A toy vehicle's black ABS front panel needs a yellow headlamp on its left side. It is only for show; no light sits behind it. Measured from the vehicle's centre line and the floor, the window's corners lie at (17.2, 65.6), (34.4, 65), (34.8, 58.4), (20.5, 55.4) and (17.3, 59.6) mm, and its sides run straight fore and aft. The panel there falls back by 0.135 mm for each mm outward, and leans by 4 degrees. From the face of the frame round the window to the panel's inner face is about 2.4 mm. The lamp goes in from behind, should end about level with the frame, and must not be pulled out from the front by a child. We need 200,000 a year.

A lamp fitted from behind can hold itself against a pull if it is wider at the back than the window. So this is a plug with a flange: the flange is 1 mm thick and reaches 1 mm past the window all round, and it bears on the panel's inner face.

The plug follows the window with 0.04 mm clearance a side, so hardly any gap shows. It stands 2.35 mm ahead of the flange, which brings its face about level with the frame. Face and flange both lie parallel to the slanting panel, while the sides run straight fore and aft like the window's.

It is injection moulded in yellow ABS. Nothing has to shine through it, and ABS bonds to the ABS panel with solvent cement. The mould parts on the back of the flange, so no parting line shows.

The part in build123d (millimetres):

```python
"""Left headlamp."""

import math
from build123d import *

CORE_DRAFT = 0.6
HEADLAMP = [(17.2, 65.6), (34.4, 65), (34.8, 58.4), (20.5, 55.4), (17.3, 59.6)]  # x, z
HEADLAMP_FACE, HEADLAMP_DEPTH = Plane((26, -58.9, 60), x_dir=(1, 0.135, 0), z_dir=(0.135, -1, -0.07)), 3.05
FRONT = Plane.XZ


def tan(angle):
    return math.tan(math.radians(angle))


def inset(points, by):
    """The outline with every side moved inward."""
    following = [*points[1:], points[0]]
    turn = math.copysign(1, sum(a[0] * b[1] - a[1] * b[0] for a, b in zip(points, following)))
    moved = []
    for a, p, b in zip([points[-1], *points], points, following):
        u, v = (Vector(p) - Vector(a)).normalized(), (Vector(b) - Vector(p)).normalized()
        way = Vector(-u.Y - v.Y, u.X + v.X) * (turn * by / (1 + u.dot(v)))
        moved.append((p[0] + way.X, p[1] + way.Y))
    return moved


def outline(points, height, radius=0):
    wire = Wire.make_polygon([(x, y, height) for x, y in points])
    return wire.fillet_2d(radius, wire.vertices()) if radius else wire


def pad(points, start, end, taper=CORE_DRAFT, plane=Plane.XY, radius=0):
    """An outline drawn from start to end along the plane's normal; it narrows on the way by the taper."""
    if not taper:
        return Solid.extrude(plane * Face(outline(points, start, radius)), plane.z_dir * (end - start))
    lean = abs(end - start) * tan(taper)
    far = outline(inset(points, lean), end, radius and max(radius - lean, 0.3))
    return Solid.make_loft([plane * outline(points, start, radius), plane * far], ruled=True)


with BuildPart() as lamp:
    add(pad(inset(HEADLAMP, 0.04), 52, 65, 0, FRONT))
    split(bisect_by=HEADLAMP_FACE.offset(0.3), keep=Keep.BOTTOM)
    add(pad(inset(HEADLAMP, -1), 52, 65, 0, FRONT).split(HEADLAMP_FACE.offset(1 - HEADLAMP_DEPTH), Keep.BOTTOM))
    split(bisect_by=HEADLAMP_FACE.offset(-HEADLAMP_DEPTH))

result = lamp.part
```
